Design the hand-turned nut that locks a drone's folding arm open. Measure x outward along the arm from the two faces that butt.

- Inboard half: male thread M50 x 2 from x = -13 to 0, then a plain collar of 49.9 mm from -30 to -16.5.
- Outboard half: flange of 47.6 mm from 0 to 6, then a barrel of 43 mm. A leaf spring in the barrel, from x = 14 to 20.3, needs a smooth bore of 43.2 mm to press on.

The nut pulls the flange against the inboard half. Full rotor thrust bends the joint with 51 N m. To fold the arm, the operator unscrews the nut and slides it outward until nothing of it is left inboard of x = 0; a cable tie at x = 64.4 ends its way. It rides on the barrel from then on.

Gloved hands, dust, spray and daily use. We need 1,600 a year.

At full thrust the nut has to hold 51 N m / 23.8 mm = 2.1 kN, reckoned about the flange's rim. A lip at x = 6 bears on the flange over about 259 mm², so the pressure averages 8 MPa. Aluminium 6061-T6 does that at low mass, and anodising resists the daily wear.

Every surface but the knurl is round about one axis, so it is turned. It is knurled before it is bored, while the bar is still solid behind the thin wall.

The thread runs from x = -11 to -1 and lets go after 5.5 turns. Inboard of it a plain 50.1 mm bore reaches to x = -24. It slips over the crests of the male thread first, which guides the nut on straight, and rides on the collar for the last 7 mm. Outboard, a 50.4 mm relief clears the flange. The lip continues as a 43.2 mm bore to x = 22, over the whole leaf spring.

The outside is 54 mm for the hand, which leaves 1.8 mm of wall at the relief. A wet glove would slip on a smooth one, and the nut might be left loose. So it has a straight knurl, 0.5 mm deep at 1.2 mm pitch from x = -23 to 12; the 1.3 mm of wall left at the relief sees about 19 MPa even if it takes the whole 51 N m. At 1 mm pitch the grooves would meet in sharp edges, which wear gloves; at 1.2 mm a crest 0.2 mm wide stays between them. At 46 mm long, the sleeve can slide 42 mm before the tie, and needs 24 to clear the faces.

CAD program (build123d, mm):

```python
"""Lock sleeve."""

from build123d import *

LEAD_IN = 0.5
SLEEVE_M = 50
SLEEVE_NUT = (-11, -1)
SLEEVE_D, SLEEVE_X, SLEEVE_TAIL_D, SLEEVE_TAIL = 54, (-24, 12.5), 47.5, 22
KNURL_X, KNURL_DEPTH, KNURL_GROOVES = (-23, 12), 0.5, 141  # a pitch of 1.2, for wet gloves
BARREL_D = 43
BARREL_WEB = 6
SLEEVE_BORE, SLEEVE_RELIEF, SLEEVE_LIP = SLEEVE_M + 0.1, SLEEVE_M + 0.4, BARREL_D + 0.2
SLEEVE_OUTSIDE = [(SLEEVE_D / 2 - 0.5, SLEEVE_X[0]), (SLEEVE_D / 2, SLEEVE_X[0] + 0.5), (SLEEVE_D / 2, SLEEVE_X[1]), (SLEEVE_TAIL_D / 2, SLEEVE_X[1] + 3),
                  (SLEEVE_TAIL_D / 2, SLEEVE_TAIL - 0.5), (SLEEVE_TAIL_D / 2 - 0.5, SLEEVE_TAIL)]
SLEEVE_INSIDE = [(SLEEVE_BORE / 2 + LEAD_IN, SLEEVE_X[0]), (SLEEVE_BORE / 2, SLEEVE_X[0] + LEAD_IN), (SLEEVE_BORE / 2, SLEEVE_NUT[0]), (SLEEVE_M / 2, SLEEVE_NUT[0]), (SLEEVE_M / 2, SLEEVE_NUT[1]),
                 (SLEEVE_RELIEF / 2, SLEEVE_NUT[1]), (SLEEVE_RELIEF / 2, BARREL_WEB), (SLEEVE_LIP / 2 + 0.4, BARREL_WEB), (SLEEVE_LIP / 2, BARREL_WEB + 0.8), (SLEEVE_LIP / 2, SLEEVE_TAIL)]


def outline(points, plane=Plane.XY):
    with BuildSketch(plane) as s:
        Polygon(*points, align=None)
    return s.sketch


def about_x(outside, inside=None):
    return outline([(x, r) for r, x in (*outside, *reversed(inside or [(0, outside[0][1]), (0, outside[-1][1])]))])


with BuildPart() as p:
    revolve(about_x(SLEEVE_OUTSIDE, SLEEVE_INSIDE), Axis.X)
    # the inner half of each square cuts a groove of 90 degrees
    with BuildSketch(Plane.YZ.offset(KNURL_X[0])):
        with PolarLocations(SLEEVE_D / 2, KNURL_GROOVES, 180 / KNURL_GROOVES):
            Polygon((-KNURL_DEPTH, 0), (0, -KNURL_DEPTH), (KNURL_DEPTH, 0), (0, KNURL_DEPTH), align=None)
    extrude(amount=KNURL_X[1] - KNURL_X[0], mode=Mode.SUBTRACT)

result = p.part
```
